The underside of a two-finger gripper needs closing. The same piece steadies the free end of the drive pinion and stops the jaws when open. Datum: centre of the body's lower face; x and y as seen from above, z counted downward.

- Body: 72 × 34 with 3 mm corner chamfers; M2 threads at (±16, 0) and (±31, 0); 2.5 mm pins at (±23.5, 0), standing 3.5 out.
- Pinion: hub Ø7.99 on the axis, down to z = 3.7, in a flanged bearing 8×12×3.5, flange Ø13.6 × 0.8. Side load up to 180 N, when one finger alone meets the work.
- Jaw posts: 15 × 6 with 2.2 corners. One is centred on y = 12, from x = 17 to 32 when open, and moves 20 toward −x. The other is the same turned by 180°. They run on their own guides and must not rub.
- The fingers start at z = 4.2.
- 1,500 a year, in workshop dust.

A flat piece with two slots is quickest cut by laser from sheet. The features that locate things are machined afterwards: slots, bearing seat and pin holes, all in one set-up so that they agree.

It is 5052 sheet, 4 mm thick, which leaves 0.2 mm to the fingers and takes the whole 3.5 mm bearing. The bearing is pressed into Ø11.99 from above. Its flange lies in a 0.8 mm recess, so it cannot drop through. Below the recess 2.7 mm of the seat bears: pressure is 180 / (12 × 2.7) = 5.6 MPa, harmless.

The slots are 6.4 wide, 0.2 mm clear of each side of a post. They end at x = 32, where the open jaw stops, and run 0.5 mm past the closed position.

The two pins carry the side load, and four countersunk M2 screws only hold the plate up. The weak place is the 1.8 mm strip outside each slot; nothing bears on it.

CAD program (build123d, mm):

```python
"""Guide plate. Here z is 0 on its underside and counts upward; the body's lower face is at z = 4."""

from dataclasses import dataclass
from math import dist, radians, tan
from build123d import *

STROKE = 20
PITCH = {2: 0.4, 2.5: 0.45, 3: 0.5, 4: 0.7, 5: 0.8, 6: 1, 10: 1, 12: 1}
CLEAR = {2: 2.4, 2.5: 2.9, 3: 3.4, 4: 4.5, 5: 5.5, 6: 6.6}
SINK, DRILL_POINT = 2.24, 140
CLOSE = 0.02
TRUE = 0.01
GRIP_L = 72
GRIP_W = 34
GRIP_CHAMFER = 3
GUIDE_T = 4
PINION_BEARING = (8, 12, 3.5)
PINION_BEARING_FLANGE = (13.6, 0.8)
GUIDE_DOWEL = (2.5, 8)
CHANNEL_R = 2.2
JAW_FROM, JAW_TO, JAW_Y, JAW_W = 17, 32, 12, 6  # the post of a rack that carries a finger
FLIP = Rot(180, 0, 0)


def corners(profile):
    """(radius, z) of a section given as (diameter, z) or (diameter, z, chamfer)."""
    points, out = [(p[0] / 2, p[1]) for p in profile], []
    for k, here in enumerate(points):
        if len(profile[k]) == 2:
            out.append(here)
            continue
        for other in (points[k - 1], points[(k + 1) % len(points)]):
            out.append(tuple(a + (b - a) * profile[k][2] / dist(here, other) for a, b in zip(here, other)))
    return out


def round_body(profile):
    with BuildPart() as body:
        with BuildSketch(Plane.XZ):
            Polygon(*corners(profile), align=None)
        revolve(axis=Axis.Z)
    return body.part


@dataclass
class Holes:
    """Like holes at (x, y), entered at z; way is -1 downward, 1 upward."""

    at: list
    z: float
    way: int
    d: float
    depth: float
    through: bool = True
    tap: bool = False
    ream: bool = False
    head: tuple = ()  # counterbore: diameter, depth
    sink: float = 0  # countersink diameter

    core = property(lambda h: h.d - PITCH[h.d] if h.tap else round(h.d - 0.2, 1) if h.ream else h.d)
    drilled = property(lambda h: h.depth if h.through else h.depth + (3 * PITCH[h.d] if h.tap else 0.8 if h.ream else 0))

    def section(self):
        mouth = [(self.head[0], 0), self.head, (self.d, self.head[1])] if self.head else [(self.d, 0)]
        if self.sink:
            mouth = [(self.sink, 0), (self.d, (self.sink - self.d) / 2)]
        end = [(self.core, self.depth), (self.core, self.drilled)] if self.drilled > self.depth else []
        point = 0 if self.through else self.core / 2 / tan(radians(DRILL_POINT / 2))
        return [(d, self.z + self.way * deep) for d, deep in [(0, 0), *mouth, (self.d, self.depth), *end, (0, self.drilled + point)]]

    def seats(self, frame=Pos()):
        """Where the screws' heads bear."""
        z = self.z + self.way * (self.head[1] if self.head else 0)
        return [frame * Pos(x, y, z) * (FLIP if self.way > 0 else Pos()) for x, y in self.at]


def drill(*patterns, frames=(Pos(),)):
    for holes in patterns:
        bit = round_body(holes.section())
        with Locations(*[frame * Pos(x, y) for frame in frames for x, y in holes.at]):
            add(bit, mode=Mode.SUBTRACT)


GUIDE_SCREWS, GUIDE_PINS = [(x, 0) for x in (-31, -16, 16, 31)], [(-23.5, 0), (23.5, 0)]


def gripper_outline():
    with BuildSketch() as outline:
        Rectangle(GRIP_L, GRIP_W)
        chamfer(outline.vertices(), GRIP_CHAMFER)
    return outline.sketch


def window(x0, x1, y0, y1, r):
    with BuildSketch() as shape:
        with Locations(((x0 + x1) / 2, (y0 + y1) / 2)):
            RectangleRounded(x1 - x0, y1 - y0, r)
    return shape.sketch


GUIDE_HOLES = Holes(GUIDE_SCREWS, 0, 1, CLEAR[2], GUIDE_T, sink=SINK * 2)
GUIDE_SEATS = [Holes([(0, 0)], GUIDE_T, -1, PINION_BEARING[1] - TRUE, GUIDE_T, ream=True, head=(PINION_BEARING_FLANGE[0] + 0.4, PINION_BEARING_FLANGE[1])),
               Holes(GUIDE_PINS, GUIDE_T, -1, GUIDE_DOWEL[0] + CLOSE, GUIDE_T, ream=True)]


def guide_slots():
    slot = window(JAW_FROM - STROKE - 0.5, JAW_TO, JAW_Y - JAW_W / 2 - 0.2, JAW_Y + JAW_W / 2 + 0.2, CHANNEL_R)
    return [slot, Rot(0, 0, 180) * slot]


def point(frame, x=0, y=0, z=0):
    return [round(v, 3) for v in (frame * Pos(x, y, z)).position]


with BuildPart() as plate:
    extrude(gripper_outline(), amount=GUIDE_T)
    for slot in guide_slots():
        extrude(slot, amount=GUIDE_T, mode=Mode.SUBTRACT)
    drill(GUIDE_HOLES, *GUIDE_SEATS)

result = plate.part
```
